A robot's turntable may turn just over half a turn each way. A striker under it ends the motion by pushing a sliding finger up to a buffer. Depths are below the turntable's underside.

- The turntable offers a socket, 30 mm in diameter and 28 deep, 212 mm from its axis, with an M12 thread at its end.
- The finger is 24 mm wide and spans depths 5 to 52, with flat sides from 11 to 46. It slides 43 mm either side of the middle.
- Motion must end 2 to 4° past the half turn.
- A fixed bracket lies at depth 50 and must be cleared.
- With the drive stalled at its peak, the push is 23 kN, from either side.
- One per robot, 40 a year.

The push comes from both sides, so a round striker suits, and it needs no clocking. I turn it from C45 bar.

The diameter sets the stopping angle. At the end of its slide the finger's near face is 43 - 12 = 31 mm past the middle. A body of 40 mm puts the dog's centre at 11 mm, and 11 / 212 is 3.0°.

It hangs 45 mm down, 5 clear of the bracket, and overlaps the finger by 40. They bear on each other from 11 to 44 mm down, so the push acts 27.5 mm below the shoulder: 23 kN x 27.5 mm = 632 N m. The weakest section is the 29.94 mm spigot with its 13.5 mm screw hole, at about 250 MPa. That is under C45's yield of some 305.

The spigot is 26 long, so the shoulder seats before its end does. The M12 head sinks 13 mm into the lower face.

The part in build123d (millimetres):

```python
"""Zero dog, the turntable's striker. z = 0 is its shoulder, on the turntable's underside; +z points down, so z is the depth."""

import math
from dataclasses import dataclass
from build123d import *

DOWN = (Align.CENTER, Align.CENTER, Align.MAX)
CUT = Mode.SUBTRACT
CLEAR = {3: 3.4, 4: 4.5, 5: 5.5, 6: 6.6, 8: 9, 10: 11, 12: 13.5, 16: 18}


def top(z):
    return Plane.XY.offset(z)


@dataclass
class Holes:
    """A pattern of holes that enter the plane `on` from above it."""

    on: Plane
    at: list
    d: float
    depth: float
    kind: str = "plain"  # plain, reamed or tapped
    through: bool = True
    sink: tuple = (0, 0)  # counterbore: diameter, depth
    pitch: float = 0

    def seats(self, lift=0):
        return [self.on.location * Pos(x, y, lift - self.sink[1]) for x, y in self.at]


def clear(on, at, d, depth, sink=(0, 0)):
    return Holes(on, at, CLEAR[d], depth, sink=sink)


def play(d):
    """Clearance of a pilot: the tolerances of its two faces together."""
    return round(0.011 * math.sqrt(d), 2)


def spigot(d):
    """Radius of a made spigot for a bore of d."""
    return (d - play(d)) / 2


DOG_D = 40
DOG_H = 45
DOG_SPIGOT = (30, 26)
DOG_SINK = (20, 13)


def outline(points, on=Plane.XY):
    """A face through the points; a point with a third entry lies on an arc between its neighbours."""
    edges, k = [], 0
    while k < len(points):
        a, b = points[k], points[(k + 1) % len(points)]
        if len(b) > 2:
            edges.append(Edge.make_three_point_arc(a[:2], b[:2], points[(k + 2) % len(points)][:2]))
        else:
            edges.append(Edge.make_line(a[:2], b[:2]))
        k += len(b) - 1
    face = Face(Wire(edges))
    return on * (face if face.normal_at().Z > 0 else -face)


def turned(profile, mode=Mode.ADD, at=Location()):
    """Revolves an (r, z) profile about z."""
    add(at * Solid.revolve(outline(profile, Plane.XZ), 360, Axis.Z), mode=mode)


def drill(*patterns):
    """Cuts hole patterns. Threads are plain at their major diameter; blind ones are drilled three pitches deeper."""
    for h in patterns:
        steps = [(h.d, h.depth)] + [h.sink] * bool(h.sink[0])
        if h.kind == "tapped" and not h.through:
            steps.append((round(h.d - h.pitch, 1), h.depth + 3 * h.pitch))
        for d, depth in steps:
            with Locations(*[h.on.location * Pos(*p) for p in h.at]):
                Cylinder(d / 2, depth, align=DOWN, mode=CUT)


r, length = spigot(DOG_SPIGOT[0]), DOG_SPIGOT[1]
with BuildPart() as dog:
    turned([(0, -length), (r - 1, -length), (r, 1 - length), (r, 0), (DOG_D / 2, 0), (DOG_D / 2, DOG_H - 1), (DOG_D / 2 - 1, DOG_H), (0, DOG_H)])
    drill(clear(top(DOG_H), [(0, 0)], 12, DOG_H + length, DOG_SINK))

result = dog.part
```
